The top of a prosthetic climbing wrist needs a cover against chalk, grit and knocks, 150 a year. With z = 0 at the socket's seam and +x toward the latch, it goes over a 39.8 by 54.8 mm oval plate, 3.6 mm high, and an index ring up to 6.6 mm, which extends 3.2 mm round its screws at (12.4, ±14.9) and (-14.8, ±10.8), less a bay of 5.9 mm diameter about each of the cover's screws, and has a 24.6 mm crown up to 8.3 mm; lugs of the same diameter turn and lift out through the middle, and a hook's 31.3 mm flange sits at 10.6 mm with a rubber ring beneath it. A latch loop slides 2.6 mm through the front, with legs 5.4 to 10.3 mm on each side of the axis and a bar from x = 24.7 to 26.4, and three M3 socket screws on a 17 mm radius at 0, 120 and 240 degrees hold the cover within the socket's 49.4 by 64.4 mm. The plate lies on a laminating ring whose top, at z = 0, is flat over 40 by 55 mm and bevelled beyond; the socket's edge stays 0.3 mm lower.

I mill this cover from 6061-T6 and powder coat it, which gives a tough skin at low weight. The recesses and the seats of the screw heads are masked and stay bare, as a coat of 0.06 to 0.1 mm would fill the 0.1 mm gap round the plate. It is an oval of 45 by 60 mm, 8 mm high, with a 4 mm rounded edge that doesn't snag on a cuff.

The first recess is 3.6 mm deep, as the plate is high. With the laminating ring bevelled under the skirt and the socket's edge 0.3 mm lower, the cap seats on the plate alone. The next leaves 0.1 mm over the index ring: free in normal use, but close enough to back the ring up in a jerk. The roof above is 1.3 mm thick. Its 25.6 mm opening clears the lugs by 0.5 mm, and a rim 1 mm high narrows the gap under the flange to 1.6 mm against grit.

Two slots from 5.1 to 10.6 mm let the latch's legs through. The tongue between them ends at x = 21.2, 0.9 mm short of the bar when fully pressed. The screw bosses are only 5.5 mm across, to leave metal in the index ring, and the heads sit in counterbores 2.8 mm deep.

The model, in OpenSCAD:

```openscad
// Face cap.

$fn = 96;
eps = 0.01;

BREAK = 0.3;  // lead-in of the opening and the first recess
OVAL_W = 45;
OVAL_L = 60;
OVAL_END_R = 20;
CAP_H = 8;
CAP_R = 4;
CAP_SKIRT = 2.5;  // the cap seats on the body plate alone
CAP_BORE = 25.6;
CAP_PLAY = 0.2;
CAP_BOSS_D = 5.5;  // no wider than the screw's head, so that the index ring keeps its webs; the counterbore opens toward the ring
ROOF_PLAY = 0.1;  // over the index ring, so that the cap backs up the ring screws in a jerk
CAP_RIM_D = 27.2;  // narrows the gap under the cushion ring against chalk and grit
CAP_RIM_H = 1;
SLOT_IN = 5.1;
SLOT_OUT = 10.6;
SLOT_X = 17.5;
SLOT_R = 1.6;
TONGUE_X = 21.2;
FACE_SCREW_R = 17;
FACE_HOLE_D = 3.4;
FACE_BORE_D = 6;
FACE_BORE_DEPTH = 2.8;
FACE_SCREW_ANGLES = [0, 120, 240];
BODY_T = 3.6;
TRACK_R = 1.6;
FRONT_RING_SCREW = [12.4, 14.9];  // two of each clamp index ring and body plate to the laminating ring
REAR_RING_SCREW = [-14.8, 10.8];
INDEX_BORE = 22.1;
INDEX_T = 3;
INDEX_EAR_R = 3.2;

ARC_STEPS = 48;
FILLET_STEPS = 24;

// Points of an arc, without its last one.
function arc(centre, r, from, to) = [
    for (i = [0 : ARC_STEPS - 1])
        let (a = from + (to - from) * i / ARC_STEPS)
            centre + r * [cos(a), sin(a)]
];

function mirrored(half) = concat(
    half,
    [for (i = [len(half) - 1 : -1 : 0]) [half[i][0], -half[i][1]]]
);

module at_face_screws() {
    for (a = FACE_SCREW_ANGLES)
        rotate(a) translate([FACE_SCREW_R, 0]) children();
}

// The wrist's outline of four arcs, long in y and grown all round.
module oval(grow = 0) {
    end_y = OVAL_L / 2 - OVAL_END_R;
    gap = OVAL_W / 2 - OVAL_END_R;
    side_x = (end_y * end_y - gap * gap) / (2 * gap);
    side_r = OVAL_W / 2 + side_x + grow;
    end_r = OVAL_END_R + grow;
    a = atan2(end_y, side_x);
    polygon(concat(
        arc([-side_x, 0], side_r, -a, a),
        arc([0, end_y], end_r, a, 180 - a),
        arc([side_x, 0], side_r, 180 - a, 180 + a),
        arc([0, -end_y], end_r, 180 + a, 360 - a)
    ));
}

// A plate round the four ring screws, with a bay for each boss of the cap.
module index_outline(grow = 0) {
    offset(r = TRACK_R) offset(delta = -TRACK_R)
        difference() {
            offset(r = INDEX_EAR_R + grow)
                polygon(mirrored([FRONT_RING_SCREW, REAR_RING_SCREW]));
            at_face_screws() circle(CAP_BOSS_D / 2 + CAP_PLAY - grow);
        }
}

// Room for the index ring and the latch's loop.
module cap_pocket() {
    index_outline(CAP_PLAY);
    for (side = [0, 1])
        mirror([0, side])
            translate([INDEX_BORE / 4, SLOT_IN])
                square([OVAL_W / 2, SLOT_OUT - SLOT_IN]);
}

module cap_slots() {
    for (side = [0, 1])
        mirror([0, side])
            offset(r = SLOT_R) offset(delta = -SLOT_R)
                translate([SLOT_X, SLOT_IN])
                    square([OVAL_W / 4, SLOT_OUT - SLOT_IN]);
    translate([TONGUE_X, -(SLOT_IN + SLOT_OUT) / 2])
        square([SLOT_X + OVAL_W / 4 - TONGUE_X, SLOT_IN + SLOT_OUT]);
}

// The oval with its top edge rounded.
module cap_body() {
    hull()
        for (i = [0 : FILLET_STEPS]) {
            a = 90 * i / FILLET_STEPS;
            linear_extrude(CAP_H - CAP_R + CAP_R * sin(a))
                oval(-CAP_R * (1 - cos(a)));
        }
}

// The first recess and its lead-in.
module body_recess() {
    translate([0, 0, -eps]) linear_extrude(BODY_T + eps) oval(-CAP_SKIRT);
    hull() {
        translate([0, 0, -eps]) linear_extrude(eps) oval(BREAK - CAP_SKIRT);
        linear_extrude(BREAK) oval(-CAP_SKIRT);
    }
}

module opening() {
    top = CAP_H + CAP_RIM_H;
    translate([0, 0, -eps]) cylinder(r = CAP_BORE / 2, h = top + 2 * eps);
    translate([0, 0, top - BREAK])
        cylinder(r1 = CAP_BORE / 2, r2 = CAP_BORE / 2 + BREAK + eps, h = BREAK + eps);
}

module face_screw_hole() {
    translate([0, 0, -eps]) cylinder(d = FACE_HOLE_D, h = CAP_H + 2 * eps);
    translate([0, 0, CAP_H - FACE_BORE_DEPTH])
        cylinder(d = FACE_BORE_D, h = FACE_BORE_DEPTH + eps);
}

difference() {
    union() {
        cap_body();
        cylinder(d = CAP_RIM_D, h = CAP_H + CAP_RIM_H);
    }
    body_recess();
    translate([0, 0, -eps])
        linear_extrude(BODY_T + INDEX_T + ROOF_PLAY + eps) cap_pocket();
    translate([0, 0, -eps]) linear_extrude(CAP_H + 2 * eps) cap_slots();
    opening();
    at_face_screws() face_screw_hole();
}
```
